A subminiature mains switch is clamped by two M2 screws that pass right through its brittle case. Design the piece that goes between the case and the nuts.

The case is 20 × 10 mm. Its two 2.3 mm holes are 9.5 mm apart, centred along the 20 mm side. Their line is 7.1 mm from the plunger's edge and 2.9 mm from the edge with the live tags. Split washers 4.4 mm across lie under the nuts. A drum turns 1 mm outside the plunger's edge, and this piece must keep well clear of it. It must not reach past the tags' edge, where sleeved wires leave. Behind the case there is 8.5 mm of free depth, which the nuts and screw ends share.

It must insulate at 220 V and must not creep and let the screws go slack. Heated rooms. 20,000 a year.

Split washers would press on small rings of a brittle case. A stiff bar across both holes spreads that load, and it has to insulate because live tags are close by. Phenolic does both, and creeps less under a screw than common thermoplastics. It is pressed to shape in a mould, holes included.

The bar is 21 × 8 mm, so it covers the case's full length with 0.5 mm over at each end. One long edge is level with the tags' edge. The other stops 2 mm short of the plunger's edge, which leaves 3 mm to the drum.

The holes are 2.2 mm, 9.5 mm apart, and lie 1.1 mm off the bar's middle to meet those of the case. That leaves 1.8 mm of material outside each hole. At 1.5 mm thick, the bar leaves 7 mm behind it for washers, nuts and screw ends. The corners are rounded to 1.5 mm, as sharp ones would chip.

CAD program (CadQuery, mm):

```python
"""Switch strap. The origin is on the drum's axis, and x runs out along the plunger: the case's plunger edge is at x = 11.5, and its tags' edge at 21.5.
The nuts' side is z = 0, and the case lies on the other face."""

import cadquery as cq

M2_CLEAR = 2.2
DRUM_D = 21
SWITCH_OFFSET = -4
SWITCH_H = 10
SWITCH_HOLE_PITCH = 9.5
SWITCH_TOP = 7.1
SWITCH_TRIP = 8.4
PAST_TRIP = 0.3  # how far the drum presses the plunger past its switching point
SWITCH_HOLE_R = DRUM_D / 2 + SWITCH_TRIP - PAST_TRIP
SWITCH_R = SWITCH_HOLE_R - SWITCH_TOP
SWITCH_HOLES = [(SWITCH_HOLE_R, SWITCH_OFFSET + side * SWITCH_HOLE_PITCH / 2) for side in (1, -1)]
STRAP_L, STRAP_W, STRAP_T, STRAP_CORNER = 21, 8, 1.5, 1.5

strap = (
    cq.Workplane("XY")
    .center(SWITCH_R + SWITCH_H - STRAP_W / 2, SWITCH_OFFSET)
    .rect(STRAP_W, STRAP_L)
    .extrude(STRAP_T)
    .edges("|Z")
    .fillet(STRAP_CORNER)
)
holes = cq.Workplane("XY").pushPoints(SWITCH_HOLES).circle(M2_CLEAR / 2).extrude(STRAP_T)

result = strap.cut(holes)
```
